This blade is the floor of a small measuring chamber for dry seasoning, 47.6 mm wide and 22.6 mm long inside, with 1.2 mm walls, and it slides through slots 47.4 x 2.5 mm in the chamber's front and back. From the chamber's middle toward the back, a 10 mm post with an M4 thread in its lower end holds the blade at 25 mm in the rest position and moves it 30 mm backward and forward again; at rest the dose must fall through, and the floor has to be closed before 15 mm of travel, when the chamber's lid opens. The dose weighs only 10 g, the blade is drawn out backward for washing through a slot 50 x 4 mm, and five are needed a year.

With 10 g on it the blade needs no strength, so 1.2 mm stainless sheet will do, flat and laser-cut. It's light to move and passes both slots with room for crumbs.

The dose falls through a window of 40 x 15 mm whose front edge is at −3 mm at rest. The chamber's back wall is at +11.3 mm, so the window has gone behind it after 14.3 mm, just before the lid opens at 15 mm.

The front end is at −45 mm. At full travel it stands at −15 mm, still 2.5 mm outside the front wall, so the blade never leaves its front slot and the floor is closed from front to back.

It is 46 mm wide, which leaves a gap of 0.8 mm at each side of the chamber. A single 4.5 mm hole at 25 mm takes the M4 screw; with that out, the blade slides free. The outer corners are rounded to 3 mm, which helps it find the slots again.

CAD program (FreeCAD, mm):

```python
"""Dose blade."""

import FreeCAD as App
import Part
from FreeCAD import Vector

SHEET = 1.2
CLEAR = {3: 3.4, 4: 4.5, 5: 5.5, 6: 6.6, 8: 9}
GATE_W = 46
GATE_OPEN = 15  # the window's length, and also the travel at which the chamber's lid opens; the window has shut just before
GATE_POST_Y = 25
BLADE_Y = (-45, 32)
BLADE_WINDOW = (40, GATE_OPEN)
BLADE_WINDOW_Y = 4.5  # the window lies along the chamber's back wall


def rounded_plate(width, length, radius, y):
    """A plate of the sheet's thickness with rounded corners, centred on (0, y)."""
    plate = Part.makeBox(width, length, SHEET, Vector(-width / 2, y - length / 2, 0))
    corners = [e for e in plate.Edges if e.BoundBox.ZLength > SHEET / 2]
    return plate.makeFillet(radius, corners)


blade = rounded_plate(GATE_W, BLADE_Y[1] - BLADE_Y[0], 3, sum(BLADE_Y) / 2)
window = rounded_plate(*BLADE_WINDOW, 2, BLADE_WINDOW_Y)
post_hole = Part.makeCylinder(CLEAR[4] / 2, SHEET, Vector(0, GATE_POST_Y, 0))
blade = blade.cut(window).cut(post_hole)

result = blade
Part.show(result)
```
